A sliding window on a laboratory instrument is to stay at any height and move with less than 35 N. A cord runs from it over a sheave to a balance weight, which is the part wanted here.

- Window with fittings: about 1.5 kg. Travel: 310 mm, the weight moving the opposite way.
- The weight is guided by a fixed upright rod, 10 mm across.
- Measured from the rod's axis, the cord hangs 5 mm towards the door's skin and 10 mm to the front. It ends in an M4 male thread.
- The skin's inner face is 22 mm from the rod's axis, and a liner that runs aslant behind the rod, at 67° to the skin, is 22.5 mm from that axis.
- Between the stop below and the sheave above there are 507 mm, travel included.
- It hangs in a closed space at 15 to 35 °C, in a room where ethanol and water are used.
- Quantity: 150 a year.

The weight must match 1.5 kg inside a narrow corner. Travel takes 310 of the 507 mm, so 197 mm are left for the weight and the cord's end.

Steel bar of 40 mm leaves 2 mm to the skin. With a 10.3 mm bore and a length of 165 mm it holds 194 cm³, and at 7.85 g/cm³ that is 1.52 kg. Aluminium would need nearly three times the length, which does not fit.

The bore runs right through, so the rod guides the weight over its full length. This matters because the cord pulls 11.2 mm off the axis. The moment is 15 N x 11.2 mm = 168 N mm, and over 165 mm it presses on the rod with only about 1 N at each end. Friction stays low.

The cord's M4 thread is 10 mm deep in the top face, with 4 mm of steel between it and the bore.

The bar is faced and drilled from both ends on a lathe, because the bore is 16 diameters long. Zinc plating keeps rust off the outside and the cord. It reaches only a diameter or two into so long a bore, so the bore gets a thin film of grease before the weight goes on its rod.

The model, in FreeCAD:

```python
"""Counterweight."""

import FreeCAD as App
import Part
from FreeCAD import Vector

GUIDE_D = 10
WEIGHT, WEIGHT_D, WEIGHT_L = (-278, 68, 632), 40, 165
SHEAVE, SHEAVE_R = (-283, 40, 842), 18
COARSE = {3: 0.5, 4: 0.7, 5: 0.8, 6: 1, 8: 1.25, 10: 1.5}


def disc(d, z0, z1):
    return Part.makeCylinder(d / 2, z1 - z0, Vector(0, 0, z0))


def tap(d, depth, place):
    """A thread of that depth below the place, with its core hole and drill point."""
    core, floor = (d - COARSE[d]) / 2, -depth - 2 * COARSE[d]
    point = Part.makeCone(0, core, 0.6 * core, Vector(0, 0, floor - 0.6 * core))
    tool = disc(d, -depth, 0).multiFuse([disc(2 * core, floor, -depth), point])
    return tool.translated(place)


weight = disc(WEIGHT_D, 0, WEIGHT_L)
weight = weight.cut(disc(GUIDE_D + 0.3, 0, WEIGHT_L))
cord = Vector(SHEAVE[0] - WEIGHT[0], SHEAVE[1] + SHEAVE_R - WEIGHT[1], WEIGHT_L)
weight = weight.cut(tap(4, 10, cord))  # for the cord's threaded end

result = weight
Part.show(result)
```
